The slide that feeds our ring bender's top roll leans on the head's front plate through bronze pads. Design the strip they run on: one on each side of the slide, 300 a year.

The plate has a milled seat for it, 4 mm deep, from 49 to 86 mm off the slide's mid-plane, open at the plate's foot 720 mm above the floor and ending at 1,168. The running face must stand 2 mm proud of the plate. Screw holes of 6.6 mm, counterbored from the plate's far side, lie 69 mm off the mid-plane at heights of 735, 965 and 1,150.

The pads are 30 wide and 100 long, also centred at 69. With their felt wipers they sweep from 731 to 1,161 over the stroke. One pad presses with up to 57.7 kN × 142/215/2 = 19 kN. The ways are greased weekly, but scale and grinding dust get in.

Scale in the grease would score a soft way, so this is a separate strip of C45, hardened and ground, and the bronze pads are left to wear first.

It is sawn to 440 mm and stands from 721 to 1,161, so pads and wipers stay on it over the whole stroke. At 32 mm it is 1 mm wider than the pads on each side. It is ground to 6 mm thick: 4 in the seat and the 2 that have to stand proud.

The load is 19,000/(100 × 30) = 6.3 MPa over a pad's outline. The strip lies on its seat over its full length, so it is squeezed and not bent, and 6 mm is enough.

Screw heads in the running face would need deep sinks. Instead the strip itself has three M6 threads, and the screws come through the plate from the other side.

The part in build123d (millimetres):

```python
"""Way liner. Hardened and ground; screwed to its machined seat on the front plate; x is up, and the pads run on z = 0"""

from build123d import *

RIGHT = (1, 0, 0)
REAR = (0, 1, 0)
UP = (0, 0, 1)
DOWN = (0, 0, -1)
ORIGIN = (0, 0, 0)
CUT = Mode.SUBTRACT
BAR_W = 32
BAR_Z = 721
BAR_L = 440
LINER_T = 6
LINER_SCREW_ZS = (735, 965, 1150)


def at(point, axis=UP, x_dir=None):
    """The place at a point whose z runs along axis."""
    return Location(Plane(origin=point, x_dir=x_dir or (UP if abs(Vector(axis).Z) < 1e-6 else RIGHT if abs(Vector(axis).X) < 1e-6 else REAR), z_dir=axis))


def block(x0, x1, y0, y1, z0, z1, mode=Mode.ADD):
    with Locations(((x0 + x1) / 2, (y0 + y1) / 2, (z0 + z1) / 2)):
        Box(abs(x1 - x0), abs(y1 - y0), abs(z1 - z0), mode=mode)


def holes(starts, along, *section):
    """Holes of one half section, (diameter, depth) from the mouth inward."""
    face = Face(Wire.make_polygon([ORIGIN, *((d / 2, 0, z) for d, z in section)]))
    with Locations(*[at(start, along) for start in starts]):
        add(Solid.revolve(face, 360, Axis.Z), mode=CUT)


def bore(starts, along, d, depth):
    holes(starts, along, (d, 0), (d, depth), (0, depth))


with BuildPart() as part:
    block(0, BAR_L, -BAR_W / 2, BAR_W / 2, -LINER_T, 0)
    bore([(z - BAR_Z, 0, 0) for z in LINER_SCREW_ZS], DOWN, 6, LINER_T)

result = part.part
```
